Each code camera in our robot looks out through the middle of its own ring of white LEDs. Bare LEDs show up as bright spots on shiny codes, and the reader then fails. Design the piece that evens out their light.

It sits on the outer face of a 3 mm metal panel, over a 42 mm hole. The lens is 14 in diameter, comes through the centre of that hole and ends 3 mm in front of the panel's face. Four screw heads, 5.7 across, stand round the hole, each 31 from the centre. There are two cameras in each robot, so 600 pieces a year, used indoors.

Opal acrylic scatters the light and passes most of it, and it can be laser-cut with clean edges, so a flat ring needs no mould.

The outside is 50 in diameter. That laps 4 mm over the panel all round the hole, enough for a ring of adhesive, and stays about 3 mm clear of the screw heads. The hole is 16, which leaves 1 mm round the lens, so the ring can be laid on by hand without touching the glass.

It is 3 mm thick, so its face is level with the end of the lens. If it stood further out, its lit edge would shine across the front of the lens.

The part in CadQuery (millimetres):

```python
"""Lamp diffuser."""

import cadquery as cq

PANE = 3
LENS_HOLE = 16
LAMP_D = 50

result = cq.Workplane("XY").circle(LAMP_D / 2).circle(LENS_HOLE / 2).extrude(PANE)
```
